Once a month a laboratory user pulls this grille off a chiller by hand, without tools, and vacuums the condenser behind it.

Measure x from the centreline, height from the floor, depth forward from the steel case's front, all in mm. The front frame has spring clips for 5.2 mm ball studs at x ±139, heights 160.3 and 298.7. The frame's face lies 1.2 behind the case's front, and clip and stud collar hold a boss 1.7 off it.

A fan draws 340 m³/h through fins 216 wide and 229 high, centred at height 212. Someone standing a metre or two away should not see them.

The bezel above has its underside at 358. Its front is bowed to a radius of 960 and stands 53 forward at the centre; the grille should continue that line. The case is 318 wide and its base is at 70.

Mains motors run behind the grille, so it must not feed a flame. Rooms are at 10 to 35 °C. Plan for 1,000 a year.

The grille must pass air, hide fins and come off by hand. Bowed slats on a frame, with stud bosses, are one shot in an injection mould; I use flame-retardant ABS.

Seven slats at 34.6 mm pitch leave seven gaps, each about 8 × 268 mm, or 0.015 m² together. At 340 m³/h the air would pass them at 6.3 m/s. But the frame is open at its top, and the slot there under the bezel, about 9 × 312 mm, adds 0.0028 m², so the speed is nearer 5.3 m/s. Wider gaps would ease the flow but open the view. As drawn, each slat's underside reaches 24 to 33 mm forward over an 8 mm gap, which hides it from anyone looking down steeply.

The slats are hollow from behind, with walls of about 3 mm, so that they don't sink in cooling. Outer faces have more than 1° of draft toward the front, and nothing undercuts the mould.

Four bosses, about 10 mm across, take self-tapping ball studs. They stand level with gaps, just outside their ends, where the front wall is flat and 17.5 mm of boss reaches it. Their walls are as thick as the front wall, so faint sinks may show on it there, 23 mm behind the slats' noses.

The model, in CadQuery:

```python
"""Grille."""

import math
import cadquery as cq

BOTH = (-1, 1)
HALF = 159
HEIGHT = 559
BASE_Z = 70
WALL, DRAFT, RIM_Y, NOSE_Y, BOW_R = 3, 1.5, -0.5, -53, 960
LEAN = math.tan(math.radians(DRAFT))
RAIL_Y, GRILLE_TOP, GAP_HALF = -20, 349, 134
SLAT_Z, SLAT_PITCH, SLATS, SLAT_NOSE, SLAT_END, SLAT_RIDGE = 130, 34.6, 7, 10.5, 16.5, 26
SLAT_ZS = [SLAT_Z + k * SLAT_PITCH for k in range(SLATS)]
GAP_ZS = [z - (SLAT_PITCH - SLAT_RIDGE) / 2 for z in SLAT_ZS]


def bow(x):
    return NOSE_Y + BOW_R - math.sqrt(BOW_R ** 2 - x ** 2)


GRILLE_STUDS = [(s * 139, GAP_ZS[k]) for s in BOTH for k in (1, 5)]


def plan(inset, ahead=0):
    """The bowed front, seen from above, as a prism with drafted sides."""
    x = HALF - inset + LEAN * bow(HALF)
    left, middle, right = [(u, bow(u) + inset - ahead) for u in (-x, 0, x)]
    return (
        cq.Workplane("XY")
        .moveTo(*left)
        .threePointArc(middle, right)
        .lineTo(HALF - inset, RIM_Y)
        .lineTo(inset - HALF, RIM_Y)
        .close()
        .extrude(HEIGHT + 10)
    )


def across(z0, z1, y, top_draft=DRAFT):
    """A prism along x from the rim to y, with drafted top and bottom."""
    rise, fall = LEAN * (RIM_Y - y), math.tan(math.radians(top_draft)) * (RIM_Y - y)
    return (
        cq.Workplane("YZ")
        .polyline([(RIM_Y, z0), (RIM_Y, z1), (y, z1 - fall), (y, z0 + rise)])
        .close()
        .extrude(HALF + 5, both=True)
    )


def slat(bottom, nose, ridge, inset):
    """A bowed slat with a flat underside and a roof that is hipped at both ends; with inset, its hollow."""
    sections = []
    for x in (-HALF - 1, 0, HALF + 1):
        y, roof = bow(x) + inset, ridge - 1.2 * inset
        points = [
            (RAIL_Y + 1 + inset, bottom + inset),
            (RAIL_Y + 1 + inset, roof + 0.2),
            (RAIL_Y - 0.3, roof),
            (y, nose - 0.8 * inset),
            (y, bottom + inset + 0.8),
        ]
        section = cq.Sketch().polygon(points + points[:1]).vertices("<X").fillet(1 if inset else 2)
        sections.append(section.moved(cq.Location(cq.Vector(0, 0, x))))
    part = cq.Workplane("YZ").placeSketch(*sections).loft()
    if ridge > SLAT_END:
        for s in BOTH:
            normal = (s * (SLAT_RIDGE - SLAT_END) / (HALF - GAP_HALF), -0.25, 1)
            hip = cq.Plane(origin=(s * HALF, RAIL_Y, SLAT_END - 1.1 * inset), normal=normal)
            part = part.cut(cq.Workplane(hip).rect(800, 800).extrude(100))
    return part


def grille_body(inset):
    skirt_z = SLAT_Z - SLAT_PITCH
    outline = plan(inset, 0.3).edges("|Z").edges("<Y").fillet(4.5 - inset)
    body = across(BASE_Z - 1 + inset, GRILLE_TOP + 1.7, RAIL_Y + inset, top_draft=3.5)
    skirt = slat(BASE_Z - skirt_z - 0.3, SLAT_NOSE, SLAT_RIDGE, inset)
    body = body.union(skirt.translate((0, 0, skirt_z)))
    middle = slat(0, SLAT_NOSE, SLAT_RIDGE, inset)
    for z in SLAT_ZS[:-1]:
        body = body.union(middle.translate((0, 0, z)))
    top = slat(0, SLAT_NOSE - 0.7, GRILLE_TOP - SLAT_ZS[-1], inset)
    body = body.union(top.translate((0, 0, SLAT_ZS[-1])))
    return body.intersect(outline)


def grille_skin():
    gaps = (
        cq.Workplane("ZX", origin=(0, RAIL_Y, 0))
        .pushPoints([(z, 0) for z in GAP_ZS])
        .rect(SLAT_PITCH - SLAT_RIDGE - 0.4, 2 * GAP_HALF)
        .extrude(WALL + 1, taper=3)
    )
    return grille_body(0).cut(gaps)


def grille_bosses():
    """They take the ball studs"""
    boss = (
        cq.Workplane("XZ")
        .polyline([(2, 0), (4.8, 0), (5, 17.5), (0, 17.5), (0, 16), (1.85, 16)])
        .close()
        .revolve(360, (0, 0, 0), (0, 1, 0))
        .val()
    )
    return (
        cq.Workplane("XZ", origin=(0, RIM_Y, 0))
        .pushPoints(GRILLE_STUDS)
        .eachpoint(lambda loc: boss.moved(loc), True)
    )


result = grille_skin().cut(grille_body(WALL)).union(grille_bosses())
```
